Operators change grippers on a moulding robot several times a week. They need a face to bolt them to, on the table of a rotary unit.

Datum: the turning axis and the table's face.

- The table is 64 mm in diameter, with a 16 mm pilot 4 high and four M5 threads on a 44 mm circle, at 45° to the gripper's sides.
- Grippers are held by four M6 screws on a 60 mm square. They must fit one way round only, and return to the same place.
- When the tool is swung up, a cover stands 6 mm beyond the plane of the table's face. A flat gripper must clear it.
- Load: 198 N, 50 mm from the gripper's face and up to 50 mm off the axis.
- Oil mist and frequent handling.
- One per robot, 150 a year.

Thickness comes first. At 12 mm the gripper's face stands 6 mm beyond the cover. It also gives the M6 threads a length of two diameters, which suits aluminium that is used often.

The plate is 80 square with 10 mm corners, milled from 6061 and black anodised against wear. A 16 mm bore centres it on the table's pilot. Four M5 screws hold it from the gripper's side, in counterbores 5.5 deep, so their heads lie below the face. The load tilts the plate with 198 N × 62 mm = 12 N m, about 200 N on each screw of the stretched pair.

Two dowel holes, 30 mm to either side of the axis, locate the gripper. One is 6 mm and the other 8 mm, so a gripper turned by half a turn won't go on.

The model, in CadQuery:

```python
"""Tool plate. The turning axis is z; the gripper's face lies at z = 0 and the table's face at z = 12."""

import math
import cadquery as cq

CLEARANCE = {3: 3.4, 4: 4.5, 5: 5.5, 6: 6.6, 8: 9, 12: 13.5}
COUNTERBORE = {4: 8, 5: 10, 6: 11, 8: 15}
LEAD_IN = 0.5
TOOL_SIDE, TOOL_T, TOOL_R, TOOL_HOLES, TOOL_PILOT, TABLE_CIRCLE = 80, 12, 10, 60, 16, 44
TOOL_DOWELS = [(-30, 6), (30, 8)]  # x and diameter: a gripper fits one way only

SCREW_D = 5
SCREW_GRIP = 6.5  # from the seat to the thread
SCREW_PITCH = TABLE_CIRCLE / math.sqrt(2)

plate = (
    cq.Workplane("XY")
    .box(TOOL_SIDE, TOOL_SIDE, TOOL_T, centered=(True, True, False))
    .edges("|Z")
    .fillet(TOOL_R)
)

# four M6 and two dowels for the gripper
plate = (
    plate.faces(">Z")
    .workplane(origin=(0, 0, TOOL_T))
    .rarray(TOOL_HOLES, TOOL_HOLES, 2, 2)
    .hole(6)
)
for x, d in TOOL_DOWELS:
    plate = plate.faces(">Z").workplane(origin=(x, 0, TOOL_T)).hole(d)

# A bore with its lead-in, from the table's face
plate = (
    plate.faces(">Z")
    .workplane(origin=(0, 0, TOOL_T))
    .cskHole(TOOL_PILOT, TOOL_PILOT + 2 * LEAD_IN, 90)
)

# Clearance holes, with their counterbores in the gripper's face
plate = (
    plate.faces("<Z")
    .workplane(origin=(0, 0, 0))
    .rarray(SCREW_PITCH, SCREW_PITCH, 2, 2)
    .cboreHole(CLEARANCE[SCREW_D], COUNTERBORE[SCREW_D], TOOL_T - SCREW_GRIP)
)

result = plate
```
